- Holds a 5 mm antenna stem upright behind a drone, at least 25 mm behind and 30 mm above a pivot, and folds back 60 degrees for packing.
- Datum: the pivot axis, parallel to Y, at X -104.6, Z 32.
- Turns against a bracket ear whose outer face is at Y 14.4. An M2 x 16 screw, 0.4 mm pitch, runs through into a thread starting at Y 10.5.
- Round the screw the ear has six teeth, 0.8 mm high, between radii 1.5 and 2.8 mm.
- The ear also offers two stops: a horn with its rear face at X -106.4, above Z 35, and a shoulder 1.35 mm below the folded arm's centreline, 3.4 to 6.4 mm from the pivot.
- Propellers reach in to Y 34.
- Wind, knocks and repeated folding outdoors; 5,000 a year.

Six teeth give steps of 60 degrees, exactly the fold, so the arm locks in both positions without relying on friction. Its 6 mm hub has matching gaps. Backing the screw out 2.5 turns gives 2.5 x 0.4 = 1 mm of lift, which clears the 0.8 mm teeth.

I mould it in PP, which is light and survives knocks. The bar is 3.2 mm deep and rises at 58 degrees for 38 mm, then bends to a tab rising at 10 degrees. That puts the 4.9 mm eye 31 mm behind the pivot and 34 mm above it. The eye's bore is upright when the arm is raised. It is 0.1 mm narrower than the 5 mm stem, a light press, because nothing else on the arm grips the stem: in a 5.2 mm bore it would be 0.2 mm loose, and wind and knocks could slide the antenna out.

A lug beside the hub reaches in to Y 12, past the ear's face. After the 1 mm lift it still overlaps the ear, so horn and shoulder stop the arm where the teeth line up. The arm stays inside Y 26, clear of the propellers.

The part in CadQuery (millimetres):

```python
"""Antenna arm."""

import math
import cadquery as cq

M2_CLEAR = 2.2
DRAFT = 1
PIVOT = (-104.6, 32)
EAR_OUT = 14.4
MAST_RISE, MAST_L, MAST_T, MAST_TAIL, MAST_Y, MAST_OUT, HUB_D = 58, 38, 3.2, 7, 21, 21.6, 6
TAB_RISE, TAB_BLEND, EYE_AT, EYE_D, EYE_OUT = 10, 2, 11, 4.9, 4.2  # the eye is a light press on the 5 mm stem
MAST_PLAN = [(-100.4, MAST_Y), (-100.5, MAST_OUT), (-110, MAST_OUT), (-113.4, 25.2), (-124, 24.6), (-135.5, MAST_Y + EYE_OUT), (-135.5, MAST_Y - EYE_OUT), (-124, 16.3),
             (-111.4, 16.7), (-109.3, EAR_OUT + 0.3), (-100.6, EAR_OUT + 0.3)]
STOP_FROM, STOP_TO, STOP_T, STOP_IN, STOP_ROOT, HORN_X = 4.2, 8, 2.7, 12, 16.5, -106.4  # stop lug of the antenna arm
TEETH = 6
TOOTH_H = 0.8
TOOTH_IN = 1.5
TOOTH_FLANK = 5
MAST_FOLD = 360 / TEETH


def side(y):
    """The upright plane at y; a sketch on it reads (x, z), and its normal points to -Y."""
    return cq.Workplane("XZ", origin=(0, y, 0))


def span(u0, u1, v0, v1):
    return [(u0, v0), (u1, v0), (u1, v1), (u0, v1)]


def polar(start, length, angle):
    return start[0] + length * math.cos(math.radians(angle)), start[1] + length * math.sin(math.radians(angle))


def slope(depth, draft=DRAFT):
    return abs(depth) * math.tan(math.radians(draft))


def teeth(inner, outer, play=0):
    """The teeth round the antenna arm's pivot, or with play the gaps that take them."""
    half = lambda r: slope(r, 90 / TEETH) + slope(TOOTH_H / 2, TOOTH_FLANK) + play
    corners = [(inner, -half(inner)), (outer, -half(outer)), (outer, half(outer)), (inner, half(inner))]
    return [side(EAR_OUT - 0.1)
            .polyline([polar(polar(PIVOT, r, k * MAST_FOLD), s, k * MAST_FOLD + 90) for r, s in corners]).close()
            .extrude(-TOOTH_H - 0.1 - 3 * play, taper=TOOTH_FLANK)
            for k in range(TEETH)]


MAST_BEND = polar(PIVOT, MAST_L, 180 - MAST_RISE)
MAST_EYE = polar(MAST_BEND, EYE_AT, 180 - TAB_RISE)
tilt = math.radians(TAB_RISE)
EYE_PLANE = cq.Plane(origin=(MAST_EYE[0], MAST_Y, MAST_EYE[1]), xDir=(math.cos(tilt), 0, -math.sin(tilt)), normal=(math.sin(tilt), 0, math.cos(tilt)))

mitre = MAST_T / 2 / math.cos(math.radians(MAST_RISE - TAB_RISE) / 2)
spine = [(polar(PIVOT, MAST_TAIL, -MAST_RISE), MAST_T / 2, MAST_RISE), (MAST_BEND, mitre, (MAST_RISE + TAB_RISE) / 2),
         (polar(MAST_EYE, EYE_OUT + 1, 180 - TAB_RISE), MAST_T / 2, TAB_RISE)]
bar = [polar(at, way * half, 90 - rise) for way in (1, -1) for at, half, rise in spine[::way]]
profile = (
    cq.Sketch()
    .polygon(bar + bar[:1])
    .vertices(cq.selectors.NearestToPointSelector((*bar[1], 0))).fillet(TAB_BLEND + MAST_T)
    .reset()
    .vertices(cq.selectors.NearestToPointSelector((*bar[4], 0))).fillet(TAB_BLEND)
    .reset()
)

plan = (
    cq.Workplane("XY").polyline(MAST_PLAN).close().extrude(75)
    .union(cq.Workplane(EYE_PLANE).circle(EYE_OUT).extrude(3, both=True))
)

corners = span(STOP_FROM, STOP_TO, -STOP_T / 2, STOP_T / 2)
lug = (
    side(STOP_ROOT)
    .polyline([polar(polar(PIVOT, r, 180 - MAST_RISE), s, 90 - MAST_RISE) for r, s in corners]).close()
    .extrude(STOP_ROOT - STOP_IN, taper=0.6)
    .cut(cq.Workplane("XY", origin=(HORN_X, 0, 0)).box(20, 40, 80, centered=False))
)

part = (
    side(MAST_Y).placeSketch(profile).extrude(7, taper=2)
    .union(side(MAST_Y).placeSketch(profile).extrude(-5, taper=2))
    .intersect(plan)
    .union(side(MAST_Y).moveTo(*PIVOT).circle(HUB_D / 2).extrude(MAST_Y - EAR_OUT, taper=DRAFT))
    .union(side(MAST_Y).moveTo(*PIVOT).circle(HUB_D / 2).extrude(MAST_Y - MAST_OUT, taper=DRAFT))
)
for gap in teeth(TOOTH_IN - 0.2, HUB_D / 2 + 0.2, 0.03):
    part = part.cut(gap)

result = (
    part
    .cut(side(EAR_OUT).moveTo(*PIVOT).circle(TOOTH_IN).extrude(-TOOTH_H - 0.2))
    .union(lug)
    .cut(side(MAST_OUT).moveTo(*PIVOT).circle(M2_CLEAR / 2).extrude(MAST_OUT))
    .cut(cq.Workplane("XY", origin=(MAST_EYE[0], MAST_Y, MAST_EYE[1])).circle(EYE_D / 2).extrude(MAST_T, both=True))
)
```
